- The sliding section of a two-part lifting boom, with 2000 mm of travel.
- Datum: the boom's foot pivot, x along the boom, drawn in. The outer tube is 288 × 208 mm inside and ends at x = 3950. Leave 12 to 16 mm all round for guide pads.
- Outer pads are centred on x = 3825. This part carries pads of its own at its rear, each with three M6 screws 80 mm apart.
- The rear end must stay ahead of x = 300; the nose must stand out by at least 100 mm.
- A cylinder is pinned across it at (3200, 30) by a 40 mm pin with two M6 flange screws, 55 mm apart. It pushes with 200 kN. Two 15 mm cheeks inside share that pin.
- Fully out, it bends with 33 kNm at the outer pads.
- 12 a year, outdoors.

The outer tube and the pads leave room for a section of about 260 × 180 mm, so only wall and length are open. With a 6 mm wall in S355, the section modulus is 374,000 mm³, and 33 kNm gives 88 MPa. It weighs about 150 kg, which matters at the end of a long arm.

It runs from x = 330 to 4080, so 3750 mm long. The rear pads sit at x = 455, 125 mm from the end. Fully out, they are still 3825 − 2455 = 1370 mm behind the outer pads, and the pair reacts the moment with about 24 kN at the rear.

On the pin, the walls alone would see 200,000 / (2 × 6 × 40) = 417 MPa. With the cheeks, the bearing width grows to 42 mm and the pressure drops to 119 MPa.

Hollow section is sawn to length and drilled in a jig. Pads go on all four walls: two above, two below, one on each side, with M6 threads in the wall. Both ends have broken edges.

The part in CadQuery (millimetres):

```python
"""Inner boom."""

import cadquery as cq

SIDES = (1, -1)
EDGE_BREAK = 0.25  # on cut edges that lie open to the hand
JIB_PIN = 40
FLANGE_SCREW_OFFSET = 7.5
BOOM_WALL = 6
INNER_SECTION, INNER_SPAN = (260, 180), (330, 4080)
PAD_SCREWS = [(-80, 0), (0, 0), (80, 0)]
REAR_PAD_X = 455
PAD_SIDE = 58
PITCH_RAM_AT = (3200, 30)


def box_section(size, wall, span):
    """A hollow section along X, with its corners of twice the wall."""
    start = cq.Workplane("YZ", origin=(span[0], 0, 0))
    length = span[1] - span[0]
    outer = start.rect(*size).extrude(length).edges("|X").fillet(2 * wall)
    inner = start.rect(size[0] - 2 * wall, size[1] - 2 * wall).extrude(length).edges("|X").fillet(wall)
    return outer.cut(inner)


def drill(points, d, on="XY", origin=(0, 0, 0)):
    """Tools for holes square to a plane, right through the section."""
    return cq.Workplane(on, origin=origin).pushPoints(points).circle(d / 2).extrude(200, both=True)


ram_x, ram_y = PITCH_RAM_AT
flange_screws = [(ram_x + side * (JIB_PIN / 2 + FLANGE_SCREW_OFFSET), ram_y) for side in SIDES]
side_pad_screws = [(x, side * PAD_SIDE) for x, _ in PAD_SCREWS for side in SIDES]
rear_pad = (REAR_PAD_X, 0, 0)

result = (
    box_section(INNER_SECTION, BOOM_WALL, INNER_SPAN)
    .faces("<X or >X")
    .edges()
    .chamfer(EDGE_BREAK)
    .cut(drill([PITCH_RAM_AT], JIB_PIN))
    .cut(drill(flange_screws, 6))
    .cut(drill(side_pad_screws, 6, "XZ", rear_pad))
    .cut(drill(PAD_SCREWS, 6, "XY", rear_pad))
)
```
